- Grips both legs of a pump tube where they enter and leave a peristaltic pump, so that the rollers don't drag the tube through.
- Datum: the rotor's axis on the pump plate's face; the tube loops round the rotor from the left.
- Tubes: 4.8 or 6.4 mm outside, both with 1.6 mm walls. They are changed by hand, without tools, and must stay open to flow.
- Legs: one above and one below the axis, about 18 to 22 mm from it. The rollers' middle is 16 mm above the plate.
- Plate: M3 threads 28 mm left of the axis, 12.5 mm above and below it. Its edge is 34 mm left.
- Room: screw heads begin 26 mm above and below the axis; the rotor reaches 15.5 mm left; a door closes 31 mm above the plate.
- Pull on the tube: at most 1 N m / 14 mm = 71 N, if a motor stalls.
- Drips, detergent. 1500 a year.

Two tube sizes must fit without adjustment, so each notch has two seats, one behind the other. The holder is a 12 x 50 x 21 mm acetal block. Acetal mills cleanly, and soft tube slides into it easily.

- **Outer seat:** 5.6 mm round, for 6.4 mm tube. The mouth in front is 4 mm wide. The tube can flatten to 3.2 mm, so it passes, then springs out behind the lips.
- **Root:** 4 mm wide, for 4.8 mm tube.
- **Grip:** either tube is squeezed by 0.8 mm. Bores of 3.2 and 1.6 mm stay open by about 2.4 and 0.8 mm.
- **Height:** the notches are 15.5 mm above the plate, within 0.5 mm of the rollers' middle, so the tube runs in nearly straight.
- **Edges:** the mouths are rounded to 1 mm, so they don't cut the tube.

Two 3.4 mm holes take long M3 screws, 25 mm apart, which stop the block from turning under a pull. Whether the tube slips before a motor stalls is to be tested.

The model, in build123d:

```python
"""Tube holder. Each notch grips a leg of the pump tube: 6.4 mm in the seat behind its lips, 4.8 mm at its root.

The origin is the middle of the block's foot, on the plate's face, 28 mm left of the rotor's axis."""

from build123d import *

CUT = Mode.SUBTRACT
HOLDER, HOLDER_X, HOLDER_SCREWS = (12, 50, 21), -28, 12.5
NOTCH_Z, NOTCH_SEATS = 15.5, [(17.8, 4), (21.6, 5.6)]  # place and width for 4.8 and 6.4 mm tube


def barrel(d, low, high, at=((0, 0),), mode=Mode.ADD):
    with Locations(*at), Locations((0, 0, (low + high) / 2)):
        Cylinder(d / 2, high - low, mode=mode)


def bore(d, low, high, at=((0, 0),)):
    barrel(d, low, high, at, CUT)


HOLDER_HOLES = [(HOLDER_X, s * HOLDER_SCREWS) for s in (-1, 1)]

(root, width), (middle, d) = NOTCH_SEATS
with BuildPart() as holder:
    Box(*HOLDER, align=(Align.CENTER, Align.CENTER, Align.MIN))
    with BuildSketch(Plane.YZ):
        with Locations((root + 5, NOTCH_Z)):
            SlotCenterToCenter(10, width)
        with Locations((middle, NOTCH_Z)):
            Circle(d / 2)
        mirror(about=Plane.YZ)
    extrude(amount=HOLDER[0], both=True, mode=CUT)
    fillet([e for e in holder.edges().filter_by(Axis.X) if abs(e.center().Y) > HOLDER[1] / 2 - 0.1 and e.center().Z > 1], 1)
    bore(3.4, 0, HOLDER[2], [(0, y) for _, y in HOLDER_HOLES])

result = holder.part
```
